- Keeps an M5 nut (ISO 4032) from turning under a power terminal, and closes an opening in a plastic case.
- Datum: screw axis; z from the heat sink.
- Fits a notch in the case: 12.8 mm wide, floor at z 22.2, inner end at x −4.75, open outwards. It should finish flush with the case, at about x 8.4 and z 28. The floor has a hole on the axis, 9 mm wide, round at its outer side and open inwards.
- A copper pad, 1 mm thick, is folded over its inner top edge and lies at z 28.05.
- The screw's tip may reach z 19.2 and must not enter the case. Gel lies below z 16.5.
- Loads: 3 N m from tightening, 150 N down, 135 N outwards from the cable.
- V-0, live parts at 400 V. 120,000 a year.

The nut should be held by all six flats, so the pocket is a hexagon 8.15 mm across flats and 4.8 mm deep, just deeper than the nut. One corner would break through the inner end, so a 2 mm slit opens it cleanly there.

Below it a closed well, 5.8 mm across and 5 mm deep, takes the screw's tip with 1 mm to spare. The well needs a wall, which becomes an 8.8 mm spigot down to z 17. It drops into the case's hole and holds the block against the cable's pull.

The body is 12.6 mm wide and bonded in. Its two sides, about 75 mm² each, take the 3 N m at 3.2 MPa of shear in the epoxy.

It is moulded in the case's own grade of PBT-GF30. A hollow, 1.3 × 10.4 mm, under the outer end keeps the walls even. The inner top edge has a 1 mm radius, so the copper folds without a sharp crease.

The part in CadQuery (millimetres):

```python
"""Nut holder. Bonded into a tower's notch, whose cheeks take the torque and whose seat takes its spigot; the folded pad shuts it in."""

import math

import cadquery as cq

BASE_L, BASE_W, BASE_T = 58.4, 48, 4
DRAFT, INSET = 1.5, 0.2
WALL = 1.5
TOWER_Z, TOWER_R = 28, 1.2
NOTCH_W, NOTCH_Z = 12.8, 22.2
WELL_WALL = 1.2
INNER_R = 0.5
PLAY = 0.1
HOLLOW_X, HOLLOW_L = 5.7, 1.3  # under a nut holder
POLE_X, POLE_Y = 20, 13.7
STRIP_T = 1
LEG_X = 5.4
POCKET_AF, POCKET_H, POCKET_SLIT, TIP_D, TIP_DEPTH = 8.15, 4.8, 2, 5.8, 5
SLOT_T = STRIP_T + 3 * PLAY
NOTCH_X = POLE_X - LEG_X + SLOT_T / 2
SPIGOT_R = TIP_D / 2 + WALL


def towers():
    """The case up to the towers' tops, solid."""
    return (
        cq.Workplane("XY", origin=(0, 0, BASE_T))
        .rect(BASE_L - 2 * INSET, BASE_W - 2 * INSET)
        .extrude(TOWER_Z - BASE_T, taper=DRAFT)
        .faces(">Z")
        .edges(">X")
        .fillet(TOWER_R)
    )


def nut_pocket(top):
    """A hexagon that holds an M5 nut by all six flats; one corner runs out at the terminal's leg."""
    widening = 2 * POCKET_H * math.tan(math.radians(DRAFT / 2))
    across_corners = 1 / math.cos(math.pi / 6)
    pocket = (
        cq.Workplane("XY", origin=(0, 0, top - POCKET_H))
        .polygon(6, POCKET_AF * across_corners)
        .workplane(offset=POCKET_H)
        .polygon(6, (POCKET_AF + widening) * across_corners)
        .loft(ruled=True)
    )
    slit = (
        cq.Workplane("XY", origin=(-LEG_X / 2, 0, top - POCKET_H))
        .rect(LEG_X, POCKET_SLIT)
        .workplane(offset=POCKET_H)
        .rect(LEG_X + widening, POCKET_SLIT + widening)
        .loft(ruled=True)
    )
    tip = (
        cq.Workplane("XY", origin=(0, 0, top - POCKET_H))
        .circle(TIP_D / 2)
        .extrude(-TIP_DEPTH, taper=DRAFT)
    )
    return pocket.union(slit).union(tip)


def holder_core():
    # The hollow under a nut holder's outer end
    outline = cq.Sketch().rect(HOLLOW_L, NOTCH_W - 2 * WELL_WALL).vertices().fillet(INNER_R).reset()
    return (
        cq.Workplane("XY", origin=(HOLLOW_X + HOLLOW_L / 2, 0, NOTCH_Z))
        .placeSketch(outline)
        .extrude(TOWER_Z - NOTCH_Z - WALL, taper=DRAFT)
    )


holder_l = BASE_L / 2 - NOTCH_X
holder = (
    cq.Workplane("XY", origin=(NOTCH_X - POLE_X + PLAY + holder_l / 2, 0, NOTCH_Z))
    .rect(holder_l, NOTCH_W - 2 * PLAY)
    .extrude(TOWER_Z - NOTCH_Z, taper=DRAFT / 2)
    .intersect(towers().translate((-POLE_X, -POLE_Y, 0)))
)
holder = holder.faces(">Z").edges("<X").fillet(STRIP_T)  # the pad is folded over it
spigot = (  # spigot, with a closed well for the screw's tip
    cq.Workplane("XY", origin=(0, 0, NOTCH_Z))
    .circle(SPIGOT_R)
    .extrude(TOWER_Z - POCKET_H - TIP_DEPTH - WELL_WALL - NOTCH_Z, taper=DRAFT)
)
holder = holder.union(spigot).cut(nut_pocket(TOWER_Z)).cut(holder_core())

result = holder
```
